- Function: one of the thin shelves that carry small drawers in a desk's gallery. Two shelves in each bay also hold an upright divider between them.
- The bay is 247 mm wide between a case side and an upright, and 162 mm from front to back panel.
- Both walls have housings 10.2 mm high and 4.5 mm deep. They start 8 mm behind the gallery's front, with rounded corners, and are open at the rear, where the shelf enters.
- The divider is 4 mm thick, stands in the middle of the bay over its full depth, and must be held top and bottom. It reaches 4 mm past the lower shelf's upper face and 3.5 mm past the upper shelf's underside.
- Load: 40 N of drawer contents, spread.
- Drawers slide on the shelf, and its joints with the walls must not show in front.
- 160 a year; one pattern for all positions is preferred.

A 10 mm pine board fits the housings. It is 246.5 mm long between the walls, so it slides in without binding, with a 4 mm tongue at each end. The tongues start 16 mm behind the front, clear of the housings' rounded corners, and the full-width front covers the joint.

A groove 4.2 mm wide and 4 mm deep crosses the middle for the divider. It runs the full depth, so one pass of the router cuts it. It also leaves the weakest section, 6 mm thick: 40 x 247 / 8 / 972 mm³ = 1.3 MPa, far below what pine carries along the grain.

The board is symmetrical from left to right. Turned over, it becomes the upper shelf with its groove facing down, so one program cuts all four shelves of a desk.

CAD program (CadQuery, mm):

```python
"""Gallery shelf."""

import cadquery as cq

FIT, PLAY = 0.2, 0.5  # play across a glued joint; room for what slides, or is set between two faces
CORNER = 3.5
WIDTH = 770
DEPTH = 370
SIDE_T = 30
INSIDE = WIDTH - 2 * SIDE_T
SHOULDER = 16
BACK_T = 18
BACK_Y = DEPTH - BACK_T
GALLERY_Y, NICHE_W, UPRIGHT_T, BOARD_T, DIVIDER_T = 190, 176, 20, 10, 4
HOUSING = 4
GALLERY_D = BACK_Y - GALLERY_Y
BAY_W = (INSIDE - NICHE_W) / 2 - UPRIGHT_T
FROM_EDGE = (True, False, False)

length = BAY_W - PLAY

# A tongue that stops short of the board's front edge.
tongue = (
    cq.Workplane("XY", origin=(0, SHOULDER, 0))
    .box(length + 2 * HOUSING, GALLERY_D - SHOULDER, BOARD_T, centered=FROM_EDGE)
)

# A board lying flat, centred in x, with a tenon at both ends.
board = (
    cq.Workplane("XY")
    .box(length, GALLERY_D, BOARD_T, centered=FROM_EDGE)
    .union(tongue)
    .edges("|Z")
    .filter(lambda e: abs(e.Center().x) < length / 2 + 1 and 1 < e.Center().y < GALLERY_D - 1)
    .fillet(CORNER)
)

recess = (
    cq.Workplane("XY", origin=(0, GALLERY_D / 2, BOARD_T))
    .rect(DIVIDER_T + FIT, GALLERY_D)
    .extrude(-HOUSING)
)

result = board.cut(recess)
```
